Four feet carry a bench chiller with a running compressor inside. Each must grip the bench, take up vibration and stay tight for years.

Heights are from the bench. The base pan's underside is at 25 mm, with an M5 thread on each foot's axis. The hardware is settled: an M5 × 16 screw from below, head 9.5 across and 3.7 high; a washer 10 across and 1 thick; and a steel spacer 7 outside and 8 long, which stands between washer and pan. No metal may touch the bench.

The machine weighs 29 kg full. When it rocks, two feet may carry all of it, about 143 N each. Expect water and glycol on the bench. 8,000 a year. Nothing else lies within 15 mm of the axis.

Rubber creeps, so the screw must not rely on it for its tightness. The steel spacer takes the clamping force, and the foot's web round it is 8.5 mm thick against the spacer's 8. Tightening squeezes the rubber by 0.5 mm and no more. The web's bore is 6.7 mm, so it grips the spacer.

Below the web, a recess 11 to 12 mm wide swallows washer and screw head. The head ends about 12 mm above the bench.

The foot is 28 mm across at the pan and tapers to 20 mm near the bench. Its ring-shaped sole covers π × (9² - 6²) = 141 mm², so 143 N presses it with about 1 MPa.

I choose EPDM, which stands water and glycol, compression moulded and parted at the top face. The outer taper and the widening recess let it leave the mould.

CAD program (CadQuery, mm):

```python
"""Foot."""

import cadquery as cq

BOTTOM = 24
SKIN = 1
BASE_Z = BOTTOM + SKIN
FOOT_D, FOOT_TIP_D = 28, 20
FOOT_WEB = 8
FOOT_SLEEVE = 7

seat, bore = BASE_Z - FOOT_WEB - 0.5, FOOT_SLEEVE / 2 - 0.15

result = (
    cq.Workplane("XZ")
    .polyline([
        (6, 0),
        (FOOT_TIP_D / 2 - 1, 0),
        (FOOT_TIP_D / 2, 1),
        (FOOT_D / 2, BASE_Z - 5),
        (FOOT_D / 2, BASE_Z),
        (bore, BASE_Z),
        (bore, seat),
        (5.5, seat),
    ])
    .close()
    .revolve(360, (0, 0, 0), (0, 1, 0))
)
```
